The filler of a 20 litre spray tank needs a closure that gloved hands can open and shut. The tank's neck has a 160 mm buttress thread of 6 mm pitch over the 24 mm below its rim. A foam ring 4 mm thick seals on the rim and needs about 30% squeeze. Pumps draw up to 16 L/min, so air must enter as the tank empties, but liquid must not splash out. An umbrella valve, 16 mm across with a 2.4 mm stem for a 2.6 mm wall, does this; a separate cover located by two pegs 56 mm apart shields its air holes. Farm chemicals wet the inside, sun and rain the outside. Production is 30,000 a year.

Polypropylene resists farm chemicals and moulds with its thread, so the cap needs no machining. It must be a UV-stabilised grade, because plain polypropylene turns brittle in the sun. A sleeve in the tool forms the thread and unscrews round a fixed core.

- **Seal:** the cap's underside stands 2.8 mm above the neck's rim when closed, which squeezes the 4 mm foam by 30%.
- **Grip:** a bar of 36 × 88 mm rises across the top for a gloved hand, and small ribs round the 168 mm skirt help. The bar is hollow, with walls near 2.6 mm, so that it cools evenly without sink marks.
- **Vent:** the valve sits in the top of the bar, away from splashing liquid. Four 2.5 mm holes round its stem have 19.6 mm² in all. At 16 L/min the air passes at about 14 m/s, which costs only a few hundred pascals.
- **Cover:** two shallow sockets in the bar's top locate its pegs.

CAD program (FreeCAD, mm):

```python
"""Tank cap. z = 0 is the neck's rim; the skirt has a 160 x 6 buttress thread, and the grip holds the vent."""

import math
import FreeCAD as App
import Part
from FreeCAD import Vector

NECK_D = 160
CAP_D = 168
CAP_SKIRT = 24
CAP_WALL = 2.6
KNOB = (36, 88)
KNOB_TOP = 28
VENT_PEGS = [(0, -28), (0, 28)]
CAP_GAP = 2.8


def sin(angle):
    return math.sin(math.radians(angle))


def cos(angle):
    return math.cos(math.radians(angle))


def tan(angle):
    return math.tan(math.radians(angle))


def around(radius, count, start=0):
    return [(radius * cos(start + 360 * k / count), radius * sin(start + 360 * k / count)) for k in range(count)]


def oblong(length, width, r, z):
    x, y = length / 2 - r, width / 2 - r
    centres = [(x, y), (-x, y), (-x, -y), (x, -y)]
    arcs = [
        Part.makeCircle(r, Vector(cx, cy, z), Vector(0, 0, 1), 90 * k, 90 * k + 90)
        for k, (cx, cy) in enumerate(centres)
    ]
    edges = []
    for arc, following in zip(arcs, arcs[1:] + arcs[:1]):
        start = arc.valueAt(arc.LastParameter)
        end = following.valueAt(following.FirstParameter)
        edges += [arc, Part.makeLine(start, end)]
    return Part.Wire(edges)


def prism(length, width, r, z0, z1, draft):
    """An oblong extruded from z0 to z1, narrowing by the draft as it goes."""
    inset = abs(z1 - z0) * tan(draft)
    return Part.makeLoft([
        oblong(length, width, r, z0),
        oblong(length - 2 * inset, width - 2 * inset, r - inset, z1),
    ], True, True)


def cone(spot, d, z0, z1, draft=0):
    base, axis, length = Vector(*spot, z0), Vector(0, 0, z1 - z0), abs(z1 - z0)
    if draft:
        return Part.makeCone(d / 2, d / 2 - length * tan(draft), length, base, axis)
    return Part.makeCylinder(d / 2, length, base, axis)


top = CAP_GAP + CAP_WALL
cap = cone((0, 0), CAP_D, -CAP_SKIRT, top, 1)
cap = cap.makeFillet(3, [e for e in cap.Edges if e.CenterOfMass.z > top - 0.01])

ribs = []
for k in range(12):
    for a in (-4, 0, 4):
        spot = around(CAP_D / 2 - 0.6, 1, 30 * k + a)[0]
        ribs.append(cone(spot, 3.6, -CAP_SKIRT, 0, 1))
cap = cap.fuse(ribs).removeSplitter()
cap = cap.fuse(prism(*KNOB, 10, top, KNOB_TOP, 3)).removeSplitter()

cap = cap.cut(cone((0, 0), NECK_D, -CAP_SKIRT, CAP_GAP))
cap = cap.cut(prism(KNOB[0] - 5, KNOB[1] - 5, 7.5, CAP_GAP, KNOB_TOP - CAP_WALL, 3))
for spot in VENT_PEGS:
    cap = cap.cut(cone(spot, 2.7, KNOB_TOP, KNOB_TOP - 1.2, 3))
for spot in [(0, 0), *around(5, 4)]:
    cap = cap.cut(cone(spot, 2.5, KNOB_TOP - CAP_WALL, KNOB_TOP))

result = cap.removeSplitter()
Part.show(result)
```
